A drone's battery hangs below its hub on a board held by four posts. The board is yours; we need 500 a year.

With the origin at its centre and x forward, the posts stand at (±55.5, ±44.5). Each ends in a round foot, 7.5 mm across, on the board's upper face, and takes an M3 screw from below.

The pack weighs 2 kg, is 75 mm wide and lies along x on top of the board. At full thrust it presses with 63 N. Crews change it many times a day and shift it for balance, so it is held by straps, and narrower packs must also sit tight. Some crews add a strap lengthwise. Carbon sheet is not available.

Strapping decides the layout. Three slots a side, 93 mm long and 4 mm wide, lie 30, 37.5 and 45 mm from the middle. A strap can drop close beside a 75 mm pack or a narrower one, and can move along with it. Slots across both ends take lengthwise straps.

The board is 120 × 100 mm, just past the posts. Spread over the 111 mm between them, 63 N bends it with up to 870 N mm. Through the oval openings about 44 mm of width is left; at 1.5 mm thick it sees about 50 MPa on average. Bending across, over the 89 mm between posts, is worse: a lengthwise cut through the innermost long slots leaves under 20 mm of metal for about 460 N mm, which is just over 60 MPa on average. The slots divide the board into strips that share unevenly, so the peak is higher and a load test should confirm it. The weak spots are the four necks, 3 mm wide, between the innermost long slots and the inner cross slots: if they alone carried the 325 N mm at each end, they would see about 145 MPa, and twist adds to it.

7075-T6, with 500 MPa, leaves room for that. It is drilled and routed from sheet, which suits 500 a year, and anodised.

CAD program (build123d, mm):

```python
"""Battery board."""

from build123d import *

M25, M3 = 2.5, 3.0
CLEAR = {M25: 2.7, M3: 3.2}
BOARD_T = 1.5
DECK_R = 4.0
BOARD_SIZE, BOARD_POSTS, BOARD_SLOT_W = (120.0, 100.0), (111.0, 89.0), 4.0
BOARD_LONG_SLOTS, BOARD_LONG_L = (30, 37.5, 45), 93.0
BOARD_CROSS_SLOTS = ((44, 50), (53.5, 76))  # x, length
BOARD_HOLE_D, PETAL_AT, PETAL, PETAL_ANGLE = 14.0, 24.5, (13.0, 6.5), 41.0
SIGNS = (1, -1)


def corners(length, width):
    return [(sx * length / 2, sy * width / 2) for sx in SIGNS for sy in SIGNS]


def both_sides(x, y):
    return sorted({(x, y), (x, -y)})


def all_quarters(x, y):
    return sorted({(sx * x, sy * y) for sx in SIGNS for sy in SIGNS})


with BuildPart() as plate:
    with BuildSketch():
        RectangleRounded(*BOARD_SIZE, DECK_R)
    extrude(amount=BOARD_T)
    with BuildSketch():
        for y in BOARD_LONG_SLOTS:
            with Locations(*both_sides(0, y)):
                SlotOverall(BOARD_LONG_L, BOARD_SLOT_W)
        for x, length in BOARD_CROSS_SLOTS:
            with Locations(*all_quarters(x, 0)):
                SlotOverall(length, BOARD_SLOT_W, rotation=90)
        Circle(BOARD_HOLE_D / 2)
        with Locations(*[Rot(0, 0, half + s * PETAL_ANGLE) * Pos(PETAL_AT, 0) for half in (0, 180) for s in SIGNS]):
            Ellipse(*PETAL)
    extrude(amount=BOARD_T, mode=Mode.SUBTRACT)
    with Locations(*corners(*BOARD_POSTS)):
        Hole(CLEAR[M3] / 2)

result = plate.part
```
